- Gives a powered leg brace's foot plate its grip on clinic floors.
- Datum: the point of the foot's centre line under the ankle.
- Foot plate: 116 wide with half-round ends, from 195 ahead to 100 behind. Its underside is flat up to 135 ahead, then curves upward.
- That underside is open: an outer wall 4 thick, ribs 2 thick (one crosses from 131 to 133 ahead, the next from 109 to 111), and a steel strap 44 wide that crosses it flush at the datum.
- Load: 981 N, rolling from heel to toe at every step.
- Water and disinfectant on the floor.
- Anything over 5 thick costs ground clearance.
- 120 a year; worn ones are replaced in the clinic.

The tread has to grip, and also close most of the open underside, to keep dirt and water out of the ribs. A rubber sheet does both, but not a smooth one: that floats on a film of water or disinfectant, and the patient slips. So it is cut from grooved soling sheet, 3 mm thick in all. The grooves lie across the foot on the floor side, 2 mm wide, 1.5 mm deep and one every 8 mm, and run out at both edges, where the film can leave. It is cut flat, so it needs no mould and spares are cheap.

I take 3 mm, which leaves clearance for the swinging foot. It is glued to the outer wall, the ribs and the steel strap.

Its outline lies 1 mm inside the foot plate's, so that a toe or threshold doesn't catch the edge and peel it. In front it ends 133 ahead of the ankle, 2 mm before the sole begins to curve. A flat sheet glued round that curve would always pull to come straight, and would lift just where each step ends. The few cells ahead of it stay open, so they have to be cleaned. At 133 the front edge is glued to the whole width of a rib. At 130 it would miss that rib by a 1 mm gap, which lets dirt in: for 19 mm back to the next one, only the outer wall and the rib along the middle would hold it, and the end of each step would bend it up and peel it. The first groove begins 6 mm behind the edge, so the rubber on the rib keeps its full thickness. The piece is symmetrical, so it fits either foot.

The model, in build123d:

```python
"""Tread."""

from functools import cache
from build123d import *

X, Y, Z = Vector(1, 0, 0), Vector(0, 1, 0), Vector(0, 0, 1)
CUT = Mode.SUBTRACT
PITCH = {3: 0.5, 4: 0.7, 5: 0.8, 6: 1, 8: 1.25, 10: 1.5, 12: 1.75, 20: 2.5}
CORE = {3: 2.5, 4: 3.3, 5: 4.2, 6: 5, 8: 6.8, 10: 8.5, 12: 10.2}  # tap drills
CLEAR = {3: 3.4, 4: 4.5, 5: 5.5, 6: 6.6, 8: 9, 10: 11}
COUNTERBORE = {3: 6.5, 4: 8, 5: 10, 6: 11, 8: 15, 10: 18}
POINT = 0.3  # height of a 118 degree drill point over its diameter
REAMING = 0.2  # what a drill leaves for the reamer


def thread_of(hole):
    """The screw that passes through a clearance hole."""
    return next(m for m, d in CLEAR.items() if d == hole.d)


def first_drill(hole):
    """Diameter and full depth of the drill that opens a hole."""
    if hole.kind == "tapped":
        d = CORE[hole.d] if hole.pitch == PITCH[hole.d] else hole.d - hole.pitch
        return d, hole.depth + (3 * hole.pitch if hole.blind else 0)
    if hole.kind == "reamed":
        return hole.d - REAMING, hole.depth + (1 if hole.blind else 0)
    return hole.d, hole.depth


def spun(points):
    """A solid of revolution about Z through (radius, z) points."""
    corners = [Vector(r, 0, z) for k, (r, z) in enumerate(points) if (r, z) != points[k - 1]]
    return Solid.revolve(Face(Wire.make_polygon(corners)), 360, Axis.Z)


def drill(holes):
    """Cuts holes into the part in hand; threads are plain, at their major diameter."""
    cutters = []
    for hole in holes:
        r, (d, deep) = hole.d / 2, first_drill(hole)
        mouth = [(r, 0)]
        if hole.kind == "countersunk":
            mouth = [(hole.sink / 2, 0), (r, hole.sink / 2 - r)]
        if hole.kind == "counterbored":
            wide = COUNTERBORE[thread_of(hole)] / 2
            mouth = [(wide, 0), (wide, hole.sink), (r, hole.sink)]
        floor = [(d / 2, hole.depth), (d / 2, deep), (0, deep + POINT * d)] if hole.blind else [(0, hole.depth)]
        cutters.append(Plane(hole.at, z_dir=hole.along) * spun([(0, 0), *mouth, (r, hole.depth), *floor]))
    add(cutters, mode=CUT)


def both(half):
    return -half, half


def outline(*corners):
    """A sketch through (u, v) corners; a third number rounds that corner."""
    with BuildSketch(mode=Mode.PRIVATE) as sketch:
        points = [c[:2] for c in corners]
        turning = sum(a[0] * b[1] - a[1] * b[0] for a, b in zip(points, points[1:] + points[:1]))
        Polygon(*(points if turning > 0 else points[::-1]), align=None)
        for u, v, *radius in corners:
            if radius and radius[0]:
                fillet(sketch.vertices().sort_by_distance((u, v, 0))[0], radius[0])
    return sketch.sketch


def pad(us, vs, radius=0):
    """A rectangular sketch between two u and two v, with round corners."""
    (u0, u1), (v0, v1) = sorted(us), sorted(vs)
    return outline((u0, v0, radius), (u1, v0, radius), (u1, v1, radius), (u0, v1, radius))


def slot(start, end, width):
    """A straight slot between two centres."""
    a, b = Vector(start), Vector(end)
    with BuildSketch(mode=Mode.PRIVATE) as sketch:
        SlotCenterPoint((a + b) / 2, b, width)
    return sketch.sketch


def prism(sketch, axis, ends, mode=Mode.ADD):
    """Extrudes a sketch along X, Y or Z between two ends; the sketch's u and v are the other two axes in order."""
    low, high = sorted(ends)
    plane = Plane.YZ.offset(low) if axis is X else Plane.XZ.offset(-low) if axis is Y else Plane.XY.offset(low)
    extrude(plane * sketch, amount=high - low, dir=axis, mode=mode)


def without(sketch, *windows):
    with BuildSketch(mode=Mode.PRIVATE) as result:
        add(sketch)
        for window in windows:
            add(window, mode=CUT)
    return result.sketch


def plate(flat, thickness, holes=()):
    """A flat sheet or plate on z = 0 with its drilled holes."""
    with BuildPart() as part:
        prism(flat, Z, (0, thickness))
        if holes:
            drill(holes)
    return part.part


SOLE_X = (-195, 100)
SOLE_Y = 58
TREAD_T = 3
TOE_X = -135
TREAD_FRONT = TOE_X + 2  # the front of a cross rib, which holds the whole edge
TREAD_GROOVE_W, TREAD_GROOVE_DEEP = 2, 1.5  # they let water out from under the foot
TREAD_GROOVE_X = range(TREAD_FRONT + 7, SOLE_X[1] - 9, 8)


def sole_outline(inward=0.0):
    return slot((SOLE_X[0] + SOLE_Y, 0), (SOLE_X[1] - SOLE_Y, 0), 2 * (SOLE_Y - inward))


TREAD_FLAT = without(sole_outline(1), pad((SOLE_X[0], TREAD_FRONT), both(100)))


@cache
def make_tread():
    """The floor side lies on z = 0."""
    with BuildPart() as tread:
        add(plate(TREAD_FLAT, TREAD_T))
        for x in TREAD_GROOVE_X:
            prism(pad((x - TREAD_GROOVE_W / 2, x + TREAD_GROOVE_W / 2), both(SOLE_Y)), Z, (0, TREAD_GROOVE_DEEP), CUT)
    return tread.part


result = make_tread()
```
